Low in a lift mast, a cross piece ties the two uprights and holds the lifting screw's drive. All places are from the screw's axis.

- The uprights' inner faces are 183 mm to each side. They reach from 30 mm ahead to 120 mm behind.
- The drive housing hangs below: 136 mm flange, 94 mm spigot, four M8 threads on a 114 mm circle. At assembly it must shift by 1 mm any way to line up the screw. A 4 mm ring between its flange and this piece is ground to the wedge that sets it square to the mast's rails.
- The lift carriage's plate passes 90 mm ahead.
- Two rubber buffers with M8 studs stand on top, 116.5 mm to each side. An overrun carriage, driven down under its own weight, lands on the pair with up to 19 kN.
- The screw hangs from above, so the lifted load doesn't come here.
- The mast is welded; 60 a year.

The buffers set the strength, since the lifted load bypasses this piece. Each brings 9.5 kN, 66.5 mm from an upright. The weakest section is through the middle bore, where 99 mm of width is left: 9.5 kN × 66.5 mm / (99 × 20² / 6) = 96 MPa. A 20 mm plate of S355 is enough and gives the buffer studs a full thread.

The bore is 96 mm and the four screw holes are 10 mm, so the housing can shift 1 mm all round. With that much play, and the ring to take up any tilt from welding, laser cutting is accurate enough and nothing needs boring after welding.

The front runs out to 75 mm over the middle 160 mm only. That backs the whole flange with 7 mm to spare and stays 15 mm clear of the carriage. From there the edges slope back to the uprights, to which the plate is welded.

CAD program (CadQuery, mm):

```python
"""Mast bridge, drawn where it sits in the machine: the screw's axis is at x = 0, y = -85, the front is -y, and z = 0 is the floor."""

import cadquery as cq

SIDES = (-1, 1)
LEAD_IN = 0.5
RAIL_X, UPRIGHT, UPRIGHT_Y, PLATE_20 = 233, (100, 150, 6, 12), -115, 20
SCREW_Y = -85
BRIDGE_Z, BRIDGE_FRONT = 497, -160
MOUNT_BORE = 96
MOUNT_HOLES = (114 / 2, 45, 360, 4)  # radius, start angle, sweep, count
SETTING_HOLE = 10
WEB_X = (44.5, 131.5)

BUFFER_SPOTS = [(side * (WEB_X[1] - 15), SCREW_Y) for side in SIDES]

inside = RAIL_X - UPRIGHT[0] / 2

# plate
bridge = (
    cq.Workplane("XY", origin=(0, 0, BRIDGE_Z))
    .polyline([
        (-inside, UPRIGHT_Y + UPRIGHT[1]),
        (-inside, UPRIGHT_Y),
        (-80, BRIDGE_FRONT),
        (80, BRIDGE_FRONT),
        (inside, UPRIGHT_Y),
        (inside, UPRIGHT_Y + UPRIGHT[1]),
    ])
    .close()
    .extrude(PLATE_20)
)

# mount bore, with its lead-in from below
bridge = (
    bridge.faces(">Z").workplane(origin=(0, SCREW_Y, 0))
    .hole(MOUNT_BORE)
    .faces("<Z").edges("%CIRCLE")
    .chamfer(LEAD_IN)
)

# setting holes around the bore, and buffer holes left and right of it
bridge = (
    bridge.faces(">Z").workplane(origin=(0, SCREW_Y, 0))
    .polarArray(*MOUNT_HOLES)
    .hole(SETTING_HOLE)
    .faces(">Z").workplane(origin=(0, 0, 0))
    .pushPoints(BUFFER_SPOTS)
    .hole(8)
)

result = bridge
```
